Between a filter element's top cap and the flat cover of its housing there is a gap of 45 mm, give or take 2 mm. Design the part that fills it, pressing the element down with 40 to 120 N and serving as the handle that lifts it out with a 60 N pull. Heights are from the cap's face. A plastic boss, 46 mm in diameter, rises to 7.5 mm through a 47.5 mm hole in the cap, and continues as a nose of about 43.4 mm up to 24 mm. A right-hand, thread-like ridge, 0.6 mm high with a 3.05 mm pitch, runs over some 145 degrees of the boss, centred 4.5 to 6 mm up, for the part to hook under. Oil at up to 95 °C must reach the nose's end freely. Yearly quantity is 30,000.

A soft coil spring copes with the 4 mm of height variation, lets oil through between its turns and gives the fingers something to hold. It is 3 mm spring steel wire, wound on a wire former, stress-relieved, phosphated and oiled.

The mean diameter is 49 mm, so the bore matches the 46 mm boss and clears the nose by 1.3 mm a side. Three working turns give 81,500 × 3⁴ / (8 × 49³ × 3) = 2.3 N/mm. The spring stands 70 mm high when free, so under the cover it gives 58 N, and 53 to 63 N over the tolerance. Stress is about 270 MPa, low for this wire.

Each end has one closed turn at 3.05 mm pitch, which bears on the cap or the cover. The lower one matches the ridge's pitch, so it twists on beneath it. It is wound slightly tight and opens to its fitted size on the boss. The 60 N pull needs a test.

The model, in FreeCAD:

```python
"""Hold-down spring, at its free height. z = 0 is the wire's centre at the lower end, 1.5 mm above the cap's face.

The lower turn is drawn as the boss opens it, with a 46 mm bore; it is wound to a bore of about 44 mm.
"""

import math

import FreeCAD as App
import Part
from FreeCAD import Vector

COIL_D = 49
COIL_WIRE = 3
CLOSED_PITCH = 3.05
COIL_RUNS = [(1, CLOSED_PITCH), (0.375, 12), (2.25, 23), (0.375, 12), (1, CLOSED_PITCH)]  # turns, pitch

points, angle, z = [Vector(COIL_D / 2, 0, 0)], 0, 0
for turns, pitch in COIL_RUNS:
    for _ in range(round(turns * 16)):
        angle, z = angle + 360 / 16, z + pitch / 16
        a = math.radians(angle)
        points.append(Vector(COIL_D / 2 * math.cos(a), COIL_D / 2 * math.sin(a), z))

curve = Part.BSplineCurve()
curve.interpolate(points)
path = curve.toShape()
start = path.tangentAt(path.FirstParameter)
profile = Part.Wire(Part.Circle(points[0], start, COIL_WIRE / 2).toShape())
spring = Part.Wire(path).makePipeShell([profile], True, True)

result = spring
Part.show(result)
```
